Between two links of a robot arm a 1 mm gap stays open all round, and dust and splashes must not reach the bearing behind it. Heights are from the mouth of the turning housing; the gap lies from -1 to 0 mm.

- Inner side: the rim of a disc, 137.85 mm across, running from the gap into the housing.
- Outer side: the housing's bore, 141 mm across and 4 mm deep, with a 0.4 mm lead-in. Behind it the housing narrows in a step to 139.5 mm.
- The two turn against each other by up to 360° each way at 100°/s.
- The gap's width varies a little from arm to arm, and this must not change the drag.
- Drag under 1 N m, since the joint measures touch.
- Protection: IP54.
- 600 a year.

Only 1.6 mm is free between rim and bore, too little for a standard shaft seal, so this is a small moulded ring of NBR.

A foot 1.6 mm long is bonded to the disc's rim. From it a lip 0.9 mm thick runs 2.7 mm into the housing and leans outward. Its edge is 141.6 mm across when free, so the bore bends it in by 0.3 mm. Because it presses radially, a wider gap changes nothing. Nor does a narrower one, as long as the lip clears the step in the housing. It ends at 3.3 mm, 0.7 mm before the step, and bending brings it about 0.1 mm nearer, so the gap can be about 0.6 mm narrower. If the lip ended at 3.8 mm, a gap narrower by more than about 0.1 mm would press it on the step, and the drag would climb. Only the nose beyond the edge is kept short: the edge itself stands at 3 mm, since a lip that bends over a shorter length presses harder.

The room of 0.6 mm under the lip lets it bend instead of being crushed, which keeps the force low. I estimate 0.02 N/mm. Over the bore's 443 mm that is 9 N, and even with a friction of 1 the drag is 9 x 0.0705 = 0.6 N m. The slanted end and the bore's lead-in bring the greased lip into the bore, and the wedge before its edge holds grease.

The part in CadQuery (millimetres):

```python
"""Joint seal 32."""

import cadquery as cq

GAP = 1  # between two links, closed by a seal
SEAT = 4  # depth of the recess that centres a torque sensor
LOOSE = 0.15  # play of a pilot in a casting
SQUEEZE = 0.2  # of common rubber lips; this one takes 1.5 times as much
sensor_d = 138
SEAL_ROOM = 3  # a housing's mouth is bored this much over its sensor, for the joint seal
SEAL_T, SEAL_FOOT, SEAL_LIFT = 0.9, 1.6, 0.6  # joint seals: wall, bonded length, and the room under the lip


def joint_seal_section(sensor_d):
    """A foot on the torque sensor's rim, and a long free lip that bends in the housing's bore whatever the width of the gap: it ends 0.7 before the step behind that bore. Its nose leads it in, and the wedge
    before its edge is filled with PTFE grease. It presses 0.02 N/mm, so that even dry it drags under 0.4 % of the joint's rated torque."""
    seat, tip = (sensor_d - LOOSE) / 2, (sensor_d + SEAL_ROOM) / 2 + 1.5 * SQUEEZE
    under, root, edge, end = seat + SEAL_LIFT, SEAL_FOOT - GAP, SEAT - 1, SEAT - 0.7
    return [(seat, -GAP), (seat + SEAL_T, -GAP), (seat + SEAL_T, root - 0.1), (tip, edge), (under + SEAL_T, end), (under, end), (under, edge - 0.8), (seat, root)]


seal = cq.Workplane("XZ").polyline(joint_seal_section(sensor_d)).close().revolve(360, (0, 0, 0), (0, 1, 0))

result = seal
```
